A stone saw's table tilts through 85 degrees on two hinges, a few times a day and slowly. In each hinge a 70 mm thick steel arm, bored 48 mm, hangs between two ears 80 mm apart on a pin of 39.94 mm. Two of these bearings go into each arm, one from either side, 240 a year in all. They have to carry the pin and keep the arm off the ears.

Lifting a full table loads each hinge with 65 kN. Grease comes out of the pin in the middle of the arm and has to reach both bearings. Water and stone dust get at the joint.

Slow swinging under a high load, with grease and some grit, suits a plain bronze bush. Each is turned from phosphor bronze tube.

The sleeve goes 30 mm into the arm. Half of 65 kN on 40 x 30 mm is 27 MPa, modest for greased bronze at this speed. Two sleeves leave 70 - 60 = 10 mm free between them, which forms a ring of grease fed by the pin.

The outside is 48.08 mm, a press fit in the arm. The bore is turned to 40.08 mm because it closes as the bush goes in; at about 40 mm it leaves the pin 0.06 mm of play. A 1 mm chamfer leads the sleeve in.

A flange of 60 mm, 3.5 mm thick, takes side thrust. The arm then measures 77 mm over both flanges and has 1.5 mm free at each ear.

The part in FreeCAD (millimetres):

```python
"""Hinge bush."""

import FreeCAD as App
import Part
from FreeCAD import Vector

PRESS = 0.08
RUNNER = (80, 100, 6)
PIN_D = 40
FORK = RUNNER[0]
HINGE_ARM_T = 70
HINGE_BUSH_D = 48


def turned(points):
    """Revolves a profile of (diameter, length, chamfer) about Z."""
    corners = [Vector(p[0] / 2, 0, p[1]) for p in points]
    profile = []
    for i, p in enumerate(points):
        if len(p) == 3:
            for neighbour in (corners[i - 1], corners[(i + 1) % len(corners)]):
                profile.append(corners[i] + (neighbour - corners[i]).normalize() * p[2])
        else:
            profile.append(corners[i])
    face = Part.Face(Part.makePolygon(profile + profile[:1]))
    return face.revolve(Vector(0, 0, 0), Vector(0, 0, 1), 360)


flange, d, bore = (FORK - HINGE_ARM_T) / 2 - 1.5, HINGE_BUSH_D + PRESS, PIN_D + PRESS  # the bore closes as it is pressed in
result = turned([(bore, -30, 0.5), (d, -30, 1), (d, 0), (60, 0), (60, flange, 0.5), (bore, flange, 1)])
Part.show(result)
```
